- Shields a small outrunner motor on a camera stabiliser from knocks and fingers, and limits how far it turns. Two per product, 100 a year.
- Motor: 28 mm across and 23 long. The fixed base is 4 mm thick; the rest of the outside turns.
- Base: four M3 threads in crossed pairs 16 and 19 mm apart, a 9 mm bearing tube standing 2.5 out, and a lead notch 4.8 wide from 11 mm radius to the rim.
- The lead leaves radially, 3 mm above the base's face. Its plug, 7.8 × 2.6 mm in section, must pass.
- The link behind the base has a peg, 3 mm across and 1.3 high, 12 mm from the axis opposite the lead.
- The driven link has a lug at 14.3 to 17.5 mm radius, 14° wide, reaching 3.5 mm back past the motor's outer end. It must stop at ±55° from the lead's direction.
- Motor torque: 0.04 N m at most. The motor may run at 70 °C.
- A knock of 20 N on the camera, up to 30 mm from the motor's axis, can drive the lug against its stop.

The turning bell sets the bore. At 29.5 mm it leaves 0.75 mm all round, and a 1 mm wall brings the outside to 31.5. At the bottom the bore narrows to 28.3 mm, which centres the fixed base. The wall ends 1 mm short of the motor's face, so the driven link runs free.

The floor is 1.5 mm thick and clamped between base and link by the motor's own screws, so the cup needs none. A key in the base's notch and a hole over the link's peg set all three at the right angle.

A duct on one side gives the lead room to slide down as the cup goes on. Its window, 8.6 × 3.6 mm, passes the plug and is later filled with hot glue to hold the lead.

The rim has a notch of ±62°. The lug takes 7° each way, so it stops at 55°. At 0.04 N m it presses with under 3 N. A knock is far harder: 20 N at 30 mm is 0.6 N m, or 39 N at the wall's middle radius of 15.25 mm. On the 1 × 2.5 mm of wall that the lug meets, that is 16 MPa, and ABS bears about 40. The bond between layers at the notch's corners is less sure, so a printed cup should be tried at 0.6 N m first.

ABS softens near 100 °C, which leaves some margin over the motor's 70. The hot glue has almost none, so a long run on a hot day should test both. Printed floor down in 0.15 mm layers, the cup needs no supports.

CAD program (FreeCAD, mm):

```python
"""Motor cup."""

import math
import FreeCAD as App
import Part
from FreeCAD import Vector

LEAD_IN = 0.4  # chamfer on the key's top edges
PLAY = 0.3  # between a printed pocket and what lies in it
M3_CLEAR = 3.4
MOTOR_D = 28
MOTOR_L = 23
TUBE_D = 9
LEAD_Z, NOTCH_W, KEYWAY_X = 3, 4.8, 11  # the three leads leave the base by a notch, which is open to its face at the rim
BASE_HOLES = [(s * span / 2 * math.cos(math.radians(a)), s * span / 2 * math.sin(math.radians(a))) for span, a in ((16, 45), (19, 135)) for s in (1, -1)]
CUP_D, CUP_BORE, CUP_FLOOR, CUP_GAP = 31.5, 29.5, 1.5, 1
DUCT_W, DUCT_OUT, DUCT_WALL, DUCT_BLEND = 12.5, 19.5, 1.5, 2
PASS_W, PASS_T = 8.6, 3.6  # an opening that a motor's plug goes through
KEY_PLAY = 0.2
KEY_H = 1.6
PEG_X = -12
PEG_D = 3
STOP_ANGLE = 55
STOP_HALF = 7
STOP_H = 2.5


def block(x0, x1, y0, y1, z0, z1):
    """A box between three pairs of faces."""
    return Part.makeBox(x1 - x0, y1 - y0, z1 - z0, Vector(x0, y0, z0))


def sector(inner, outer, half, z0, z1):
    """The part of a ring that lies within half degrees of +x."""
    part = Part.makeCylinder(outer, z1 - z0, Vector(0, 0, z0), Vector(0, 0, 1), 2 * half)
    part.rotate(Vector(0, 0, 0), Vector(0, 0, 1), -half)
    return part.cut(Part.makeCylinder(inner, z1 - z0, Vector(0, 0, z0)))


depth = MOTOR_L - CUP_GAP
cup = Part.makeCylinder(CUP_D / 2, CUP_FLOOR + depth, Vector(0, 0, -CUP_FLOOR))
cup = cup.fuse(block(0, DUCT_OUT, -DUCT_W / 2, DUCT_W / 2, -CUP_FLOOR, depth)).removeSplitter()
cup = cup.makeFillet(DUCT_BLEND, [e for e in cup.Edges if e.BoundBox.ZLength > depth and CUP_D / 4 < e.CenterOfMass.x < CUP_D / 2])
cup = cup.makeFillet(1, [e for e in cup.Edges if e.BoundBox.ZLength > depth and e.CenterOfMass.x > DUCT_OUT - 0.01])

# bore, with a seat that centres the motor's base
seat, bore = (MOTOR_D + PLAY) / 2, CUP_BORE / 2
points = [(0, 0), (seat, 0), (seat, 2), (bore, 2 + bore - seat), (bore, depth - PLAY), (bore + PLAY, depth), (0, depth), (0, 0)]
profile = Part.Face(Part.makePolygon([Vector(x, 0, z) for x, z in points]))
cup = cup.cut(profile.revolve(Vector(0, 0, 0), Vector(0, 0, 1), 360))
cup = cup.cut(block(0, DUCT_OUT - DUCT_WALL, DUCT_WALL - DUCT_W / 2, DUCT_W / 2 - DUCT_WALL, 0, depth))  # the lead slides down this duct

opening = block(DUCT_OUT - DUCT_WALL, DUCT_OUT, -PASS_W / 2, PASS_W / 2, LEAD_Z - PASS_T / 2, LEAD_Z + PASS_T / 2)
opening = opening.makeFillet(0.8, [e for e in opening.Edges if e.BoundBox.XLength > DUCT_WALL / 2])
cup = cup.cut(opening)

# key for the notch in the motor's base
half = (NOTCH_W - KEY_PLAY) / 2
points = [(-half, 0), (half, 0), (half, KEY_H - LEAD_IN), (half - LEAD_IN, KEY_H), (LEAD_IN - half, KEY_H), (-half, KEY_H - LEAD_IN), (-half, 0)]
key = Part.Face(Part.makePolygon([Vector(KEYWAY_X + PLAY, y, z) for y, z in points]))
cup = cup.fuse(key.extrude(Vector(MOTOR_D / 2 - KEYWAY_X, 0, 0))).removeSplitter()

# the stop lug meets the ends of this notch
cup = cup.cut(sector(CUP_D / 4, CUP_D, STOP_ANGLE + STOP_HALF, depth - STOP_H - 0.5, depth))

holes = [(0, 0, (TUBE_D + PLAY) / 2)]
holes += [(x, y, M3_CLEAR / 2) for x, y in BASE_HOLES]
holes += [(PEG_X, 0, (PEG_D + PLAY) / 2)]
for x, y, radius in holes:
    cup = cup.cut(Part.makeCylinder(radius, CUP_FLOOR + 2, Vector(x, y, -CUP_FLOOR - 1)))

result = cup.removeSplitter()
Part.show(result)
```
